This piece joins a robot hand to its wrist flange. We need 200 a year, for dry indoor use.

Datum: centre of the flange's top face, z up, y toward the back of the hand.
- Flange: four M3 screws from below at x ±4.5, y 0 and 8, reaching 4 mm above the face. Two 2 mm dowels at x ±12, y 1 stand 3.5 mm high.
- Hand frame: a plate whose front face lies at y 11.3 and whose lower edge is at z 5.5. Four M3 screws come through it from behind at x ±11, z 9.8 and 17.3. On the plate stands a key, 14 wide and centred, from y 5.3 back and from z 6.5 up. A crossbeam's underside lies at z 20.8.
- Room: the palm's opening is 31 wide, from y -3.5 to 11.8. Above z 5, stay behind y 4.5, where a circuit board lies.

Worst load: 100 N toward the back at z 80. The hand must be removable with the flange left on the arm.

The load tips the frame about its lower edge: 100 N × 75 mm = 7.5 N m. With both screw rows sharing it, each upper M3 pulls about 280 N, or 56 MPa on its 5 mm² stress area. The flange's front screws see about 330 N.

The screws should only clamp, so the shape does the locating. A foot 4.5 thick lies on the flange. Two prongs rise from it to z 20.8, with a gap of 14.05 for the 14 mm key. Their flanks locate the frame sideways and their tops carry the crossbeam.

Above the foot the prongs are 6 deep, with their front at y 5.3. That leaves 0.8 to the board and gives the M3 threads enough metal. The dowel holes are 2.02, so the block slips over its dowels.

I mill it from 7075-T6: outline, step and frame screw holes from one side, then the flange holes in a jig. The gap's inner corners have a 1.55 radius for the cutter.

The model, in FreeCAD:

```python
"""Wrist block. A foot with two prongs: their flanks and tops locate the frame, and two rows of screws take its moment.

Here z = 0 lies 7.5 below the flange's top face, so every z is 7.5 more than in the brief; x and y are the same.
"""

import FreeCAD as App
import Part
from FreeCAD import Vector

FLANGE_T = 5
SPIGOT_H = 2.5
FLANGE_TOP = SPIGOT_H + FLANGE_T
BLOCK_W, BLOCK_FRONT, BLOCK_FACE, BLOCK_FOOT_TOP, BLOCK_TOP = 30, -3, 5.3, 12, 28.3
KEY_W = 14
BLOCK_SCREWS = [(x, y) for x in (-4.5, 4.5) for y in (0, 8)]
BLOCK_DOWELS = [(-12, 1), (12, 1)]
DOWEL_SLIP_D = 2.02
WRIST_SCREW_X, WRIST_SCREW_Z = 11, (17.3, 24.8)
WRIST_SCREWS = [(side * WRIST_SCREW_X, z) for side in (-1, 1) for z in WRIST_SCREW_Z]
PLATE_FRONT = 11.3
PLATE_R = 2
SEAT_FIT = 0.05
SEAT_R = 1.55
BACKWARD = App.Rotation(Vector(1, 0, 0), -90)
FAR = 60


def block(x, y, z):
    """A box between two values on each axis."""
    return Part.makeBox(x[1] - x[0], y[1] - y[0], z[1] - z[0], Vector(x[0], y[0], z[0]))


def both(width):
    return -width / 2, width / 2


def post(place, d, start, end):
    """A round bar along the Z of place."""
    return Part.makeCylinder(d / 2, end - start, Vector(0, 0, start)).transformed(place.toMatrix())


def deep(x, z, d, front, back):
    """A round bar through the depth of the palm."""
    return post(App.Placement(Vector(x, 0, z), BACKWARD), d, front, back)


def upright(x, y, d):
    """A round bar up through the foot."""
    return post(App.Placement(Vector(x, y, 0), App.Rotation()), d, 0, FAR)


def depth_edges(shape, z):
    """The edges along Y at that height."""
    return [e for e in shape.Edges if abs(e.CenterOfMass.z - z) < 0.01 and e.BoundBox.XLength < 0.01]


depth = (BLOCK_FRONT, PLATE_FRONT)
wrist = block(both(BLOCK_W), depth, (FLANGE_TOP, BLOCK_TOP))
wrist = wrist.cut(block(both(KEY_W + SEAT_FIT), (-FAR, FAR), (BLOCK_FOOT_TOP, FAR)))
wrist = wrist.makeFillet(SEAT_R, depth_edges(wrist, BLOCK_FOOT_TOP))
wrist = wrist.makeFillet(PLATE_R, depth_edges(wrist, BLOCK_TOP))
wrist = wrist.cut(block(both(FAR), (-FAR, BLOCK_FACE), (BLOCK_FOOT_TOP, FAR)))
wrist = wrist.cut([upright(x, y, 3) for x, y in BLOCK_SCREWS] + [upright(x, y, DOWEL_SLIP_D) for x, y in BLOCK_DOWELS])
wrist = wrist.cut([deep(x, z, 3, -FAR, FAR) for x, z in WRIST_SCREWS])

result = wrist.removeSplitter()
Part.show(result)
```
